A robot's short forearm is built in two halves; this one closes the belt groove at the elbow and carries the free side of the wrist. Depths are from the mid-plane, and the wrist axis lies 86 mm from the elbow axis. The belt and the other half fill the first 4.9 mm. A 9.99 mm axle passes through the elbow, where the upper arm's cheek, 25.2 mm in radius, begins at 12 mm. The elbow folds to 156° from straight; the upper arm's side, 12 to 17 mm deep, then lies over the forearm's front near the elbow. A standard servo, 40.4 x 20 mm, has its output on the wrist axis, 10.1 mm from its end. It lies toward the elbow, tilted 13° to the arm's back, and reaches 15.7 mm deep; its ear holes are 49.5 by 10 mm apart. The wrist's cheek starts at 18.3 mm and holds an 8 x 16 x 5 mm bearing, 20 to 25 mm deep, which must go on and off by hand. Wrist, hand and load weigh 0.32 kg. Ten are built a year.

The servo sets the shape. Its pocket goes 15.9 mm deep, so the half can't be one flat plate: at the elbow it stops at 11 mm to pass the cheek, and beyond a 27 mm radius it rises to a panel at 14.5 mm. The panel ends at a slanted front edge, and the strip in front of that stays at 11 mm, so that the folded upper arm clears it. A round boss then covers the pocket, up to 17.8 mm. The boss tapers from 34.5 to 32 mm radius and leaves about 1.3 mm of wall at the pocket's farthest corners.

The bearing's stub stands on that boss, over a floor only 1.9 mm thick. A hard press could crack it, so the stub is milled to 8.01 mm, a light fit. A shoulder 10.4 mm across meets the inner ring only.

PLA is stiff enough for 0.32 kg. The half prints split face down with the stub upright; the axle hole is drilled to 10.1 mm afterwards. Four M3 screws pass through to the servo's ears, their heads sunk in counterbores.

CAD program (build123d, mm):

```python
"""Near forearm."""

import math
from build123d import *

FOREARM_L = 86
PLAY = 0.2  # between printed faces that pass each other
LEAD_IN = 0.4
M3_HOLE = 3.4
M3_COUNTERBORE = 6.2
B688 = (8, 10.6, 16, 5)
SERVO_L, SERVO_W, SERVO_AXIS = 40.4, 20, 10.1  # standard hobby servo; its axis from the nearer end
SERVO_HOLES = (49.5, 10)
SERVO_DOWN = 26.7
SERVO_MID = SERVO_AXIS - SERVO_L / 2
FORK_R = 27
AXLE_HOLE = 10.1
ROOT_R, ROOT_HALF, GROOVE_HALF, END_R = 25.5, 11, 4.9, 23
PANEL_Y, BOSS_Y, BOSS_R = -14.5, -17.8, (34.5, 32)  # the boss covers the corners of the pitch servo's pocket
FOREARM_TOP = [(-25.4, -2), (-27, 35), (-25.8, 69), (-22.7, 90.7)]
FOREARM_UNDER = [(18.6, 17.4), (12, 29), (9.4, 40), (11, 51), (15, 62.5), (21.3, 78.3)]
PANEL_EDGE, PANEL_SLOPE = [(-11.2, 24.8), (13, 56.6)], 3
PITCH_SERVO_TILT = 13
EAR_SCREW_Y = (-11.3, -14.5)  # the heads' seats, toward the elbow and under the wrist cheek
STUB_D = B688[0] + 0.01  # a light fit, as the stub stands on the thin floor of the servo's pocket: the wrist bearing goes on and off by hand
NEAR_CHEEK = (18.3, 25)
UP = (Align.CENTER, Align.CENTER, Align.MIN)
DOWN = (Align.CENTER, Align.CENTER, Align.MAX)
CUT = Mode.SUBTRACT
NEAR, FAR = (0, -1, 0), (0, 1, 0)


def side(y):
    """The side view's plane at that y; a negative amount extrudes toward +y."""
    return Plane.XZ.offset(-y)


def aim(point, way, x_way=None):
    """A place whose z points that way."""
    return Location(Plane(origin=point, z_dir=way, x_dir=x_way))


def wheel_at(x, y, z, degrees=0):
    """A wheel's z along +y, its x at that angle in the side view."""
    return Pos(x, y, z) * Rot(0, -degrees, 0) * Rot(-90, 0, 0)


def rounds(points, d, y0, y1, mode=CUT, d1=None):
    """Holes or bosses along y at points of the side view; with d1, cones."""
    with Locations(*[aim((x, y0, z), FAR if y1 > y0 else NEAR, (1, 0, 0)) for x, z in points]):
        if d1:
            Cone(d / 2, d1 / 2, abs(y1 - y0), align=UP, mode=mode)
        else:
            Cylinder(d / 2, abs(y1 - y0), align=UP, mode=mode)


def seat(points, d, mouth, floor):
    """A hole along y with a lead-in at its mouth; here, the axle's."""
    rounds(points, d, mouth, floor)
    rounds(points, d + 2 * LEAD_IN, mouth, mouth + math.copysign(LEAD_IN, floor - mouth), d1=d)


def slab(sketch, y0, y1, mode=Mode.ADD):
    """Extrudes a side view between two values of y."""
    extrude(side(y0) * sketch, amount=abs(y1 - y0), dir=FAR if y1 > y0 else NEAR, mode=mode)


def outline(points):
    area = sum(a[0] * b[1] - a[1] * b[0] for a, b in zip(points, [*points[1:], points[0]]))
    with BuildSketch() as sketch:
        Polygon(*(points if area > 0 else points[::-1]), align=None)
    return sketch.sketch


EAR_HOLES = [(SERVO_MID + x * SERVO_HOLES[0] / 2, y * SERVO_HOLES[1] / 2) for x in (-1, 1) for y in (-1, 1)]
CENTRE = [(0, 0)]
PITCH_SERVO = wheel_at(0, ROOT_HALF, FOREARM_L, 90 - PITCH_SERVO_TILT)  # in the forearm


def spot(place, x=0, y=0, z=0):
    return list((place * Pos(x, y, z)).position)


def in_side_view(place, points):
    return [tuple(spot(place, *p)[::2]) for p in points]


EAR_SCREWS = in_side_view(PITCH_SERVO, EAR_HOLES)


def forearm_outline():
    with BuildSketch() as face:
        with BuildLine():
            ThreePointArc(FOREARM_TOP[0], (0, -ROOT_R), FOREARM_UNDER[0])
            Spline(*FOREARM_UNDER)
            ThreePointArc(FOREARM_UNDER[-1], (0, FOREARM_L + END_R), FOREARM_TOP[-1])
            Spline(*FOREARM_TOP[::-1])
        make_face()
    return face.sketch


def servo_window(depth):
    """The cut-out for a standard servo, with a notch for its lead."""
    with Locations(PITCH_SERVO * Pos(SERVO_MID, 0)):
        Box(SERVO_L + 0.4, SERVO_W + 0.4, depth, align=DOWN, mode=CUT)
    with Locations(PITCH_SERVO * Pos(SERVO_AXIS + 2, 0)):
        Box(6, 4, SERVO_DOWN - 2, align=DOWN, mode=CUT)


wrist = [(0, FOREARM_L)]
with BuildSketch() as panel:
    add(forearm_outline())
    Polygon((-40, 11.5), (-15, 11.5), *PANEL_EDGE, (40, 92), (40, 120), (-40, 120), align=None, mode=Mode.INTERSECT)
    Circle(FORK_R, mode=CUT)
(x0, z0), (x1, z1) = PANEL_EDGE
slope = Plane(origin=(x0, 0, z0), x_dir=(z0 - z1, 0, x1 - x0), z_dir=(x0 - x1, 0, z0 - z1))  # across the panel's edge; its y is the forearm's
with BuildPart() as half:
    rounds(wrist, 2 * BOSS_R[0], PANEL_Y, BOSS_Y, Mode.ADD, d1=2 * BOSS_R[1])
    slab(panel.sketch, PANEL_Y, BOSS_Y, Mode.INTERSECT)
    slab(panel.sketch, -ROOT_HALF, PANEL_Y)
    extrude(slope * outline([(-1, -ROOT_HALF), (0, -ROOT_HALF), (2 * PANEL_SLOPE, 2 * PANEL_Y + ROOT_HALF), (-1, 2 * PANEL_Y + ROOT_HALF)]), amount=50, both=True, mode=CUT)
    slab(forearm_outline(), -GROOVE_HALF, -ROOT_HALF)
    # the stub that the wrist bearing turns on
    rounds(wrist, B688[1] - 0.2, BOSS_Y, B688[3] - NEAR_CHEEK[1], Mode.ADD)
    rounds(wrist, STUB_D, BOSS_Y, LEAD_IN - NEAR_CHEEK[1], Mode.ADD)
    rounds(wrist, STUB_D, LEAD_IN - NEAR_CHEEK[1], -NEAR_CHEEK[1], Mode.ADD, d1=B688[0] - 2 * LEAD_IN)
    servo_window(SERVO_DOWN + PLAY)
    seat(CENTRE, AXLE_HOLE, -GROOVE_HALF, -ROOT_HALF)
    rounds(EAR_SCREWS, M3_HOLE, 0, BOSS_Y)
    for pair, y in zip((EAR_SCREWS[:2], EAR_SCREWS[2:]), EAR_SCREW_Y):
        rounds(pair, M3_COUNTERBORE, y, BOSS_Y)

result = half.part
```
